A hose-mounted sensor needs a marking for its type and wiring, which a fitter reads with the sensor in place.

- It goes on the top of a polycarbonate housing, on a flat 18.2 mm wide and 40 mm long. The flat's long edges are rounded off, and a film that runs over them would lift.
- Hands, metal dust and wiping cloths touch it. It also sees water and −20 to 60 °C.
- It may add no more than 0.2 mm to the height.
- 5,000 a year, applied after the sensor has passed its tests.

Wiping, water and a smooth plastic seat suit a self-adhesive polyester film. It is cut with a steel-rule die, a cheap tool for a plain outline.

The film is 0.1 mm thick, half of what is allowed. At 17 mm wide it uses most of the flat for text and leaves 0.6 mm on each side. The die holds the width to about ±0.25 mm and a jig places the film to about ±0.25 mm, so an edge can lie 0.125 + 0.25 = 0.375 mm further out than its nominal place. That still leaves 0.2 mm at worst. A film 18 mm wide would have only 0.1 mm on each side, so even with the jig it could run nearly 0.3 mm onto the rounding and lift. The length is 22 mm, well within the 40 mm available.

The corners have a 1 mm radius, because a sharp corner is the first place where a cloth or a finger lifts a film.

The part in OpenSCAD (millimetres):

```openscad
// Label.

$fn = 96;

LABEL_L = 22;
LABEL_W = 17;  // leaves 0.6 of the flat on each side, for the die's and the jig's errors
LABEL_R = 1;
LABEL_T = 0.1;

module label() {
    linear_extrude(LABEL_T)
        offset(r = LABEL_R)
            square([LABEL_L - 2 * LABEL_R, LABEL_W - 2 * LABEL_R], center = true);
}

label();
```
